The shelf's welded frame needs two crosspieces at the front that also carry the screen column. One design for both, 400 a year.

Each goes between two 35 mm square posts whose facing sides are 530 mm apart. Measure across from the middle. The column stands against the front of the frame and has M6 nuts at 119 mm either side, level with the crosspiece's centreline. The screws go in from the shelf side, after welding and painting.

The crosspieces are 325 mm apart in height. Someone leaning on the screen with 200 N, 350 mm above the upper one, puts about 415 N on it, half at each screw. The upper one also holds up the end of a tray, say 150 N. Indoor use; parts are powder coated after welding.

The posts are 35 mm square, so I keep the same section: S235 tube, 35 x 35 x 1.5 mm, sawn to 530 mm. Its faces line up with the posts, and the column gets a flat front to pull against.

A screw through both walls would squeeze the tube, so only the front wall is clamped. It has a 7.5 mm hole, wide for M6 because the frame is a weldment. The rear wall has a 13 mm hole on the same axis, which passes the 10.5 mm button head and the key.

Leaning on the screen puts 208 N at each screw, 146 mm from the post: 30 N m. With the holes taken off, the section modulus is about 1,480 mm³, so the stress is about 20 MPa. The tray's share adds little.

The screw holes also vent the closed tube during welding, so it needs no others.

The model, in FreeCAD:

```python
"""Column rail."""

import FreeCAD as App
import Part
from FreeCAD import Vector

SIDES = (-1, 1)  # left and right, or front and rear
SHELF_W = 600
TUBE, TUBE_WALL, TUBE_R = 35, 1.5, 3
END_RAIL_L = SHELF_W - 2 * TUBE
ACCESS_D = 13
LOOSE = {6: 7.5, 8: 10}  # wide holes, where screws go into a weldment
COLUMN_SCREW_Y = 119


def rounded_bar(length, size, radius):
    bar = Part.makeBox(length, size, size, Vector(-length / 2, -size / 2, -size / 2))
    long_edges = [e for e in bar.Edges if e.BoundBox.XLength > length / 2]
    return bar.makeFillet(radius, long_edges)


def square_tube(length, size, wall, radius):
    outer = rounded_bar(length, size, radius)
    inner = rounded_bar(length, size - 2 * wall, radius - wall)
    return outer.cut(inner)


length = END_RAIL_L
through = [side * COLUMN_SCREW_Y for side in SIDES]

rail = square_tube(length, TUBE, TUBE_WALL, TUBE_R)
for x in through:
    # screw hole in the +y wall, access hole in the -y wall
    rail = rail.cut(Part.makeCylinder(LOOSE[6] / 2, TUBE, Vector(x, 0, 0), Vector(0, 1, 0)))
    rail = rail.cut(Part.makeCylinder(ACCESS_D / 2, TUBE, Vector(x, 0, 0), Vector(0, -1, 0)))

result = rail
Part.show(result)
```
